- Job: close the nose of an 80,000 rpm spindle, clamp its front bearings by their outer ring, and let cooling air out so that no coolant gets in.
- Datum: the housing's nose face, depths inward.
- Housing: M19 × 0.5 thread to 3.4 mm deep, then a Ø19.2 relief to 4.5 mm.
- Bearing: face at 4.5 mm; its outer ring is Ø16 outside and about Ø14.2 inside.
- Shaft: Ø9.8 throughout, with a Ø12.6 slinger from 0.5 to 2.0 mm deep. Its spanner flats begin 2.7 mm outside the nose and must stay free.
- Air: 30 normal l/min arrives in four grooves (13 mm² in all) round the bearing's rim.
- Tightened to 3 N m with a pin spanner. Coolant and chips outside.
- 1,500 a year.

No rubbing seal survives on this shaft, so the cap seals with the air itself. Its 10.1 mm bore leaves 0.15 mm round the collar, or 4.7 mm², and 30 l/min leaves there at about 107 m/s. Behind it a 14 mm chamber clears the slinger by 0.7 mm.

A 15.8 mm spigot presses on the outer ring. Four notches, 4 × 1 mm, cut its end and give 16 mm², more than the grooves that feed them. The relief round the spigot joins grooves and notches, so the cap may stop at any angle.

The head stays 0.25 mm off the nose; otherwise it would seat before the spigot clamped. Two 1.2 mm holes in its rim take the spanner. It is turned from C45, milled, drilled and blackened.

The part in FreeCAD (millimetres):

```python
"""Front cap. z runs inward from its outer face; the housing's nose face lies at z = 2.5.

FRONT_Z (the bearing's face) and FRONT_CAP_Z (the cap's outer face) are stations from the seat of the spindle's flange, negative toward the tool.
"""

import FreeCAD as App
import Part
from FreeCAD import Vector

RELIEF_W = 1.1
RELIEF_UNDER = 0.8
EDGE = 0.3  # usual chamfer
FRONT_THREAD = 19
FRONT_Z = -32.5
COLLAR_D = 9.8
FRONT_CAP_Z, FRONT_CAP_D, FRONT_CAP_HEAD = -39.5, 19.5, 2.25  # the head stands clear of the nose, so the spigot clamps the bearings
FRONT_CAP_L = FRONT_Z - FRONT_CAP_Z
FRONT_CAP_BORE = COLLAR_D + 0.3  # the air leaves through this gap
LABYRINTH_D, LABYRINTH_AT, SPIGOT_D, SPIGOT_L, NOTCH_W, NOTCH_DEPTH = 14, 2.5, 15.8, 1.1, 4, 1
KEY_HOLE_D, KEY_HOLE_DEPTH = 1.2, 1.8  # for the maker's two-pin ring spanner, 3 N m


def turned(*outline):
    """Revolves a closed outline of (diameter, z)."""
    points = [Vector(d / 2, 0, z) for d, z in outline]
    half = Part.Face(Part.makePolygon(points + points[:1]))
    return half.revolve(Vector(0, 0, 0), Vector(0, 0, 1), 360)


thread_end = FRONT_CAP_L - SPIGOT_L
relief_d = FRONT_THREAD - RELIEF_UNDER
relief_end = FRONT_CAP_HEAD + RELIEF_W
cap = turned((FRONT_CAP_D - EDGE, 0), (FRONT_CAP_D, EDGE / 2), (FRONT_CAP_D, FRONT_CAP_HEAD),
             (relief_d, FRONT_CAP_HEAD), (relief_d, relief_end), (FRONT_THREAD, relief_end),
             (FRONT_THREAD, thread_end - EDGE), (FRONT_THREAD - 2 * EDGE, thread_end), (SPIGOT_D, thread_end), (SPIGOT_D, FRONT_CAP_L),
             (LABYRINTH_D, FRONT_CAP_L), (LABYRINTH_D, LABYRINTH_AT), (FRONT_CAP_BORE, LABYRINTH_AT), (FRONT_CAP_BORE, 0))

# air notches
notch = Part.makeBox(FRONT_CAP_D, NOTCH_W, NOTCH_DEPTH,
                     Vector(-FRONT_CAP_D / 2, -NOTCH_W / 2, FRONT_CAP_L - NOTCH_DEPTH))
for angle in (0, 90):
    cap = cap.cut(notch.rotated(Vector(0, 0, 0), Vector(0, 0, 1), angle))

for x in (FRONT_CAP_D / 2, -FRONT_CAP_D / 2):
    cap = cap.cut(Part.makeCylinder(KEY_HOLE_D / 2, 2 * KEY_HOLE_DEPTH,
                                    Vector(x - KEY_HOLE_DEPTH, 0, FRONT_CAP_HEAD / 2), Vector(1, 0, 0)))

result = cap
Part.show(result)
```
